- One of two side plates that carry a drone's folding motor mast and its lead-screw drive.
- Datum: mast pivot, on the plate's inner face. Forward is positive.
- Pivot: flanged ball bearing, 16 mm outside and 5 mm wide, with a 1.1 mm flange on the inner side.
- Three cross blocks lie between the plates, centred at −47, +123 and +154.5 mm, from 17 to 47 mm below the pivot. Each has M3 threads 21.5 and 43 mm down. The front two also have 3 mm dowels 28.5 and 36 mm down, which align motor and screw.
- Lead screw: 33 mm below the pivot. Its nut's 9 mm guide roller travels from +50.9 to +104.6 mm.
- Angle sensor: four M2 screws on 25 × 12 mm round the pivot.
- A cable clamp sits on top at +92 mm and a circuit board below at +46 and +110 mm, on M2.5 screws.
- Thrust puts 306 N on the bearing; the rear block takes 280 N back.
- 48 a year.

The plate is mostly outline and holes, with a few that must be exact. I cut it by laser from 5 mm aluminium, but leave the dowel holes solid, because a reamer would follow a laser-cut hole off its place. They are spotted, drilled and reamed on the mill, in one set-up with the boring of the bearing's seat. Any plate then fits any pair of blocks.

The 5 mm thickness is set by the edges, which take M2.5 screws from above and below. It also gives the bearing a seat 3.9 mm long: 306 / (16 × 3.9) = 5 MPa.

The body is a bar 210 × 30 mm that spans the three blocks. Only round the pivot does it rise, with 6 mm radii at the foot. Forces at pivot and rear block largely cancel in this plate; their moment reaches the fuselage.

The roller's slot is 9.3 mm wide, with 1.5 mm to spare at each end. Dowel holes of 3.03 mm slip over dowels fixed in the blocks. A 56 × 13 mm window lies below the pivot.

CAD program (build123d, mm):

```python
"""Cheek. y points forward and z up; the mast pivot lies at y = 40, z = -14, and x = 0 is the middle of the plate's thickness."""

import math
from collections import namedtuple
from build123d import *

PIVOT_SEAT = 15.99
PIVOT = (40, -14)
CRANK = 38
STAY_L = 78
SCREW_Z = -47
CRANK_PIN = (PIVOT[0] - CRANK * math.sin(math.pi / 4), PIVOT[1] - CRANK * math.cos(math.pi / 4))
NUT_Y = CRANK_PIN[0] + math.sqrt(STAY_L ** 2 - (SCREW_Z - CRANK_PIN[1]) ** 2)
NUT_STROKE = 2 * CRANK * math.sin(math.pi / 4)
CLAMP_Y = 132
CHEEK_T = 5
CHEEK_BOTTOM = -61
CHEEK_TOP = -31
CHEEK_SCREW_ZS = (-35.5, -57)
STOP_BLOCK, BEARING_BLOCK, MOTOR_BLOCK = (-12, -2), (157, 169), (191, 198)  # back and front face
CHEEK_DOWEL_ZS = (-42.5, -50)
CHEEK_DOWEL_HOLE = 3.03
LEAD_IN = 0.3
Board = namedtuple("Board", "size holes hole_d corner")
ENCODER_BOARD, MAST_BOARD = Board((32, 28), (25, 12), 2.4, 5), Board((42, 80), (35, 64), 2.7, 2)
MAST_BOARD_Y = 118
GUIDE_SLOT = 9.3
CHEEK_WINDOW = (36, -44, 56, 13)
SIDES = (1, -1)


def barrel(d, z0, z1, at=Location()):
    return at * Solid.make_cylinder(d / 2, abs(z1 - z0), Plane((0, 0, min(z0, z1))))


def lead_in(d, at):
    """The chamfer at the mouth of a bore; z points out of it."""
    return at * Solid.make_cone(d / 2 - 0.1, d / 2 + LEAD_IN + 0.1, LEAD_IN + 0.2, Plane((0, 0, -LEAD_IN - 0.1)))


def corners(size):
    return [(sx * size[0] / 2, sy * size[1] / 2) for sx in SIDES for sy in SIDES]


BLOCK_YS = [sum(ys) / 2 for ys in (STOP_BLOCK, BEARING_BLOCK, MOTOR_BLOCK)]
MAST_BOARD_YS = [MAST_BOARD_Y + s * MAST_BOARD.holes[1] / 2 for s in SIDES]

y, z = PIVOT
with BuildPart() as cheek:
    with BuildSketch(Plane.YZ) as outline:
        Polygon((STOP_BLOCK[0], CHEEK_BOTTOM), (MOTOR_BLOCK[1], CHEEK_BOTTOM), (MOTOR_BLOCK[1], CHEEK_TOP), (y + 28, CHEEK_TOP), (y + 17, z + 12),
                (y - 17, z + 12), (y - 28, CHEEK_TOP), (STOP_BLOCK[0], CHEEK_TOP), align=None)
        fillet(outline.vertices().filter_by_position(Axis.X, y - 29, y + 29), 6)
        with Locations(CHEEK_WINDOW[:2]):
            SlotOverall(*CHEEK_WINDOW[2:], mode=Mode.SUBTRACT)
        with Locations((NUT_Y + NUT_STROKE / 2, SCREW_Z)):  # guides the carrier's roller
            SlotCenterToCenter(NUT_STROKE + 3, GUIDE_SLOT, mode=Mode.SUBTRACT)
        with Locations(PIVOT):
            Circle(PIVOT_SEAT / 2, mode=Mode.SUBTRACT)
            with Locations(*corners(ENCODER_BOARD.holes)):
                Circle(1, mode=Mode.SUBTRACT)
        with Locations(*((u, v) for u in BLOCK_YS for v in CHEEK_SCREW_ZS)):
            Circle(1.7, mode=Mode.SUBTRACT)
        with Locations(*((u, v) for u in BLOCK_YS[1:] for v in CHEEK_DOWEL_ZS)):
            Circle(CHEEK_DOWEL_HOLE / 2, mode=Mode.SUBTRACT)
    extrude(amount=CHEEK_T / 2, both=True)
    add([barrel(2.5, -6, 0, Pos(0, CLAMP_Y, CHEEK_TOP)), *(barrel(2.5, 0, 6, Pos(0, u, CHEEK_BOTTOM)) for u in MAST_BOARD_YS)], mode=Mode.SUBTRACT)
    add([lead_in(PIVOT_SEAT, Pos(s * CHEEK_T / 2, *PIVOT) * Rot(0, 90 * s, 0)) for s in SIDES], mode=Mode.SUBTRACT)

result = cheek.part
```
